Design the floor of a small driverless sweeper, which carries a 65 kg battery, a 50 litre water tank, a pump and a valve, in road spray. Measure from the front cross tube's middle on the centreline, x rearward, y right, in mm. The 60 wide tubes under it lie at x 0, 240 and 695, and side rails start at y ±462. A steering plate at the same level reaches x 80 over y ±114, and an electrical box fills the corner beyond x 725, y -390. The battery (290 × 600) centres on x 502, with M6 screws 0 and ±115 from there at y ±313. The tank (240 × 660) centres on x 210, with M6 tie rods ±130 from there at y ±200, and a 28 wide drain at x 287. M6 screws hold the pump at x 405 ±65, y 400, and the valve at x 65 ±28, y 365. Cables need 44 holes at (150, ±365) and (465, -415). We need 200 a year.

The battery sets the thickness, and the free span between the second and third tubes is 395 mm. I use one 3 mm S235 sheet, 760 × 910 mm, laser cut, welded to all three tubes and powder coated with them.

Two 230 × 220 mm openings under the battery and two of 86 × 220 mm under the tank save about 3.2 kg, and none of them cuts across a tube. At the battery openings, less the cable and pump holes beside them, about 415 mm of width remains. The stiff battery case loads the sheet near its ends, at most 87 mm from a tube, which gives up to 319 N × 87 mm = 28 N m: 28,000 / (415 × 3² / 6) = 45 MPa. A threefold jolt stays under 235 MPa.

The front notch leaves 6 mm round the steering plate, and the rear corner is cut 4 mm clear of the box. The ten M6 fixings for battery, pump and valve are 8.7 mm holes for pressed-in nuts, so nobody has to hold a nut from below. The drain gets a 36 mm hole, 4 mm clear all round in the sheet; just below it, the second tube's side leaves 3 mm.

CAD program (CadQuery, mm):

```python
"""Deck. Here x = 425 is the brief's x 0, the front cross tube's middle; z is up from the paving, and the sheet lies on the tubes at 508."""

import cadquery as cq

SHEET = 3
CLEAR = {3: 3.4, 4: 4.5, 5: 5.5, 6: 6.6, 8: 9, 10: 11, 12: 13.5}  # clearance holes, ISO 273
CLINCH = {4: (5.4, 7.9, 2), 5: (6.4, 8.7, 2), 6: (8.7, 11, 4)}  # self-clinching nuts for sheet: hole, body, height
SIDES = (-1, 1)  # left, right
DECK = 508
RAIL_X = (245, 2000)
DECK_X, DECK_Y = (400, 1160), 455
TANK_X = 635
TANK_BAR_Y = 200
TANK_ROD_PITCH = 260
DRAIN_X = 712
DRAIN_D = 16
PUMP, PUMP_PITCH, VALVE, VALVE_PITCH = (830, 400), 130, (490, 365), 56
BATTERY_X = 927
BATTERY_SCREWS = [(x, s * 313) for x in (-115, 0, 115) for s in SIDES]
BOX_X = (1150, 1660)
BOX_Y = (-390, -500)
PORT_HOLE = 44


def pair(u=0, v=0, centre=(0, 0)):
    """Two points, opposite each other about centre."""
    return [(centre[0] + s * u, centre[1] + s * v) for s in SIDES]


def moved(points, centre):
    return [(u + centre[0], v + centre[1]) for u, v in points]


def oblong(u0, u1, v0, v1, r):
    """A block as thick as the sheet, at the deck's height, with rounded corners."""
    return (
        cq.Workplane("XY", origin=(u0, v0, DECK))
        .box(u1 - u0, v1 - v0, SHEET, centered=False)
        .edges("|Z")
        .fillet(r)
    )


def centred(w, h, r, centre):
    return oblong(centre[0] - w / 2, centre[0] + w / 2, centre[1] - h / 2, centre[1] + h / 2, r)


TANK_RODS = [(TANK_X + a * TANK_ROD_PITCH / 2, b * TANK_BAR_Y) for a in SIDES for b in SIDES]
WATER_SCREWS = pair(PUMP_PITCH / 2, 0, PUMP) + pair(VALVE_PITCH / 2, 0, VALVE)
STEER_PLATE_X, STEER_PLATE_Y = (RAIL_X[0] + 8, 505), 114
DECK_PORTS = [(575, -365), (575, 365), (890, -415)]

part = oblong(*DECK_X, -DECK_Y, DECK_Y, 10)
part = part.cut(centred(2 * (STEER_PLATE_X[1] + 6 - DECK_X[0]), 2 * STEER_PLATE_Y + 12, 14, (DECK_X[0], 0)))
for s in SIDES:
    part = part.cut(centred(230, 220, 30, (BATTERY_X, s * 135)))
    part = part.cut(centred(86, 220, 20, (TANK_X - 50, s * 135)))
part = part.cut(oblong(BOX_X[0] - 4, 1300, -600, BOX_Y[0] + 4, 5))

result = (
    part.faces(">Z")
    .workplane(origin=(0, 0, 0))
    .pushPoints(moved(BATTERY_SCREWS, (BATTERY_X, 0)) + WATER_SCREWS)
    .hole(CLINCH[6][0])
    .pushPoints(TANK_RODS)
    .hole(CLEAR[6])
    .pushPoints(DECK_PORTS)
    .hole(PORT_HOLE)
    .pushPoints([(DRAIN_X, 0)])
    .hole(DRAIN_D + 20)
)
```
